When a downrigger's weight is wound right up, the fitting at the cable's end would strike the plastic head. This part goes between them.
- The cable, 0.8 mm thick, runs through it.
- The end fitting is a flat nylon body, 4 mm thick, 7 mm wide at its top and widening evenly to 13.4 mm over 29 mm. The cable's loose tail ends in a groove in its top 10 mm and must be kept covered.
- The head's outlet is a slot 6.6 mm wide and 13 mm long. The part must not be pulled into it.
- A careless user may wind it up with 90 N.
- It has to stay on the fitting by itself, in salt water and sun, and go on by hand.

Make 12,000 a year.

Rubber is the plain answer to a knock, and EPDM stands sun and salt water. The shape is a cone, 18.4 mm long, compression moulded in one piece.

Its top is 10.5 mm across, to bridge the 6.6 mm slot, and the edge is rounded 2 mm so it settles without catching. But that rounding is too large: it leaves a flat only 7.1 mm across, which laps the slot by 0.25 mm a side at best. Before the mould is made, the rounding must come down to 0.5 mm, which leaves a flat of 9.6 mm and a lap of 1.5 mm a side. Whether it stays out of the slot at 90 N is to be tested. There is 7.7 mm of solid rubber between the head and the fitting to take the blow. A 1.5 mm hole passes the cable freely.

From below, a socket 10.7 mm deep takes the fitting's top and covers the cable's tail. It copies the fitting's taper but is 0.4 mm smaller in width and thickness, so the rubber grips. Since the fitting widens downwards, each knock seats the cushion more firmly. The cone grows to 16.5 mm at the foot to keep rubber round the widening socket.

CAD program (CadQuery, mm):

```python
"""Cushion, upright on the cable; z = 0 is where the cable leaves the head's slot, 2.3 mm above the cushion's top."""

import cadquery as cq

TIGHT = 0.1  # the rubber's grip: twice this comes off each side of the socket
CUSHION_Z, CUSHION_L, CUSHION_TOP_D, CUSHION_D = -2.3, 18.4, 10.5, 16.5
PASSAGE_D = 1.5  # for the cable
TERM_Z, TERM_L, TERM_TOP_W, TERM_W, TERM_T = -10, 29, 7, 13.4, 4


def terminator_blank(less=0.0):
    """The terminator's tapered body; less makes the cushion's socket of it."""
    return (
        cq.Workplane("XY", origin=(0, 0, TERM_Z))
        .rect(TERM_TOP_W - 2 * less, TERM_T - 2 * less)
        .workplane(offset=-TERM_L)
        .rect(TERM_W - 2 * less, TERM_T - 2 * less)
        .loft(ruled=True)
    )


cushion = (
    cq.Workplane("XZ")
    .polyline([
        (PASSAGE_D / 2, CUSHION_Z),
        (CUSHION_TOP_D / 2, CUSHION_Z),
        (CUSHION_D / 2, CUSHION_Z - CUSHION_L),
        (PASSAGE_D / 2, CUSHION_Z - CUSHION_L),
    ])
    .close()
    .revolve(360, (0, 0, 0), (0, 1, 0))
    .faces(">Z")
    .edges(cq.selectors.RadiusNthSelector(-1))
    .fillet(2)
    .cut(terminator_blank(2 * TIGHT))
)

result = cushion
```
